Needed: a floor for the electronics behind a drone's wing, 60 a year. y is aft of the rotors' centre, x to the left of the middle.

- It rests on the sills of two 4 mm bulkheads, with front faces at y 80 and 345. Another tray shares the front sill and needs half of it.
- Upright plates stand 150 mm apart on either side.
- Circuit board: four posts with 4.7 mm spigots, at x ±43, y 100 and 180.
- Computer, 210 g: M3 at x −29, y 200.5 and 299.5.
- Radio, 45 g: M3 at x 39, y 198.5 and 257.5.
- Regulator, 30 g: M3 at x 39, y 268.5 and 311.5.
- In flight everything may weigh four times as much.
- The screws' nuts cannot be reached once the fuselage is closed.

The three screwed units weigh 0.285 kg, or 11 N at 4 g, so the load is small and the tray mainly has to stay flat and hold the hole pattern. Laser-cut plywood of 4 mm does both. It is thick enough to guide the posts' spigots and to be glued by its edges to the side plates.

It is 149.9 mm wide, which leaves 0.05 mm of glue on each side. It starts at y 82.1, just past the middle of the front sill, and runs to 349, across the whole of the rear one.

The posts get 5 mm holes, with room for glue round their spigots. The M3 screws get 3.4 mm holes, with flat wood below for bonded nuts that hold themselves. Under the circuit board nothing needs a floor, so a window of 60 × 80 mm there saves about 13 g.

The model, in FreeCAD:

```python
"""Avionics tray."""

import FreeCAD as App
import Part
from FreeCAD import Vector

BOND = 0.05
PLY, THIN_PLY, BOLT_HOLE = 4, 3, 3.4
BULKHEADS = {"Rear spar": 80, "Rear": 345}  # front faces
BAY_HALF = 78
CARRIER_Y = 140
CARRIER_HOLES = (86, 80)
UNITS = {"Computer": (-29, 250, (60, 90, 28)), "Radio": (39, 228, (30, 50, 14)), "Regulator": (39, 290, (34, 34, 16))}  # x, y, size
EAR = 9


def corners(size, x=0, y=0):
    return [(x + i * size[0] / 2, y + j * size[1] / 2) for i, j in ((-1, -1), (1, -1), (1, 1), (-1, 1))]


def boss(places, d, zs):
    """A cylinder on the z axis of each place."""
    return [Part.makeCylinder(d / 2, zs[1] - zs[0], Vector(x, y, zs[0])) for x, y in places]


def ear_holes(size, x=0, y=0):
    return [(x, y + s * (size[1] + EAR) / 2) for s in (-1, 1)]


CARRIER_POSTS = corners(CARRIER_HOLES, 0, CARRIER_Y)
UNIT_SCREWS = [hole for x, y, size in UNITS.values() for hole in ear_holes(size, x, y)]

y0, y1 = BULKHEADS["Rear spar"] + PLY / 2 + 0.1, BULKHEADS["Rear"] + PLY
half_width = BAY_HALF - THIN_PLY - BOND
tray = Part.makeBox(2 * half_width, y1 - y0, PLY, Vector(-half_width, y0, 0))

window = Part.makeBox(60, 80, PLY, Vector(-30, CARRIER_Y - 40, 0))
upright = [e for e in window.Edges if e.BoundBox.ZLength > PLY / 2]
window = window.makeFillet(10, upright)

tray = tray.cut([window] + boss(CARRIER_POSTS, 2 * 2.5, (0, PLY)) + boss(UNIT_SCREWS, BOLT_HOLE, (0, PLY)))

result = tray
Part.show(result)
```
